Between a prosthetic knee and its foot we need a short tube that joins the two and measures the load. Heights are from the base of the foot's pyramid.

Above, a split clamp with a 34 mm bore grips it from 68 to 107 mm. Below, it takes a standard pyramid: a square head 16 mm across, 19 mm high, with flanks at 14°, on a dome of 20 mm radius. Four M8 set screws, tightened to 15 N m, hold it and must allow 7° of tilt each way.

A strain gauge rosette, 14 mm long, is bonded inside at 50 to 64 mm. It must stay dry, and it needs a wall that strains measurably. Its lead leaves upward.

Proof load: 2,240 N on the toe, which bends the tube with about 280 N m. Sweat and rain reach it. 300 a year.

The gauges want a thin wall and the set screws want a strong one, so the metal must be strong and resist sweat. The adapter is turned from 420 stainless and tempered tough.

The tube is 34 mm outside and 31 mm inside. Under 280 N m it bears 280,000 ÷ 1,170 mm³ = 240 MPa. On steel that is 0.12 % of strain, plenty for foil gauges and well inside the elastic range.

Below the tube a 41 mm collar leads down to the receiver, 35 mm across. There a cone sits on the dome, and a milled 24 mm cavity gives the head its 7° of tilt. The four screw holes are tapped square to the pyramid's flanks.

The bore comes from above and stops short of that cavity. The tube is therefore shut below, and water from the foot can't reach the gauges. The end at 107 mm stays open for the lead and a plug.

CAD program (CadQuery, mm):

```python
"""Shin adapter."""

import math
import cadquery as cq

DRILL_POINT = 140
DOME_R = 20
DOME_DROP = 10
PYRAMID_W = 16
PYRAMID_WAIST = 16
PYRAMID_SLOPE = 14
GRIP_Z = 12.8
GRIP_R = PYRAMID_W / 2 - (PYRAMID_WAIST - GRIP_Z) * math.tan(math.radians(PYRAMID_SLOPE))
RECEIVER_D, MOUTH_Z, CAVITY_W, CAVITY_R, CAVITY_TOP = 35, 2.6, 24, 7, 21.5
SEAT_APEX = DOME_R * math.sqrt(2) - DOME_DROP
SHIN_TUBE_D = 34
SHIN_TUBE_TOP = -181
ANKLE_Z = -288
SHIN_TOP = SHIN_TUBE_TOP - ANKLE_Z
SHIN_BORE = 31
SHIN_CORE_D = 22
SHIN_CORE_Z = 27  # it stops short of the receiver, so the tube is shut below


def turn(points):
    """Revolves a closed run of (radius, z) about the z axis."""
    return cq.Workplane("XZ").polyline(points).close().revolve(360, (0, 0, 0), (0, 1, 0))


def receiver():
    """The mouth, the cone that sits on the dome, and the room for the pyramid."""
    seat = turn([(0, MOUTH_Z), (SEAT_APEX - MOUTH_Z, MOUTH_Z), (0, SEAT_APEX)])
    cavity = cq.Workplane("XY").rect(CAVITY_W, CAVITY_W).extrude(CAVITY_TOP).edges("|Z").fillet(CAVITY_R)
    return seat.union(cavity)


body = turn([
    (0, MOUTH_Z),
    (RECEIVER_D / 2 - 1, MOUTH_Z),
    (RECEIVER_D / 2, MOUTH_Z + 1),
    (RECEIVER_D / 2, 22),
    (20.5, 25),
    (20.5, 32),
    (19.5, 32),
    (19.5, 34),
    (20.5, 34),
    (20.5, 42),
    ((SHIN_TUBE_D - 0.05) / 2, 46),
    ((SHIN_TUBE_D - 0.05) / 2, SHIN_TOP - 0.5),
    ((SHIN_TUBE_D - 0.05) / 2 - 0.5, SHIN_TOP),
    (0, SHIN_TOP),
])

# the tube's bore, down to the drill's point
inside = turn([
    (0, SHIN_CORE_Z - SHIN_CORE_D / 2 / math.tan(math.radians(DRILL_POINT / 2))),
    (SHIN_CORE_D / 2, SHIN_CORE_Z),
    (SHIN_CORE_D / 2, 27.5),
    (SHIN_BORE / 2, 27.5),
    (SHIN_BORE / 2, SHIN_TOP - 0.3),
    (SHIN_BORE / 2 + 0.3, SHIN_TOP),
    (0, SHIN_TOP),
])

adapter = body.cut(inside).cut(receiver())

# M8 holes for the grub screws, square to the pyramid's sides
out = cq.Vector(math.cos(math.radians(PYRAMID_SLOPE)), 0, -math.sin(math.radians(PYRAMID_SLOPE)))
mouth = cq.Plane(origin=cq.Vector(GRIP_R, 0, GRIP_Z) + out * 14, xDir=(0, 1, 0), normal=out * -1)
screw_hole = cq.Workplane(mouth).circle(8 / 2).extrude(13)
for angle in (0, 90, 180, 270):
    adapter = adapter.cut(screw_hole.rotate((0, 0, 0), (0, 0, 1), angle))

result = adapter
```
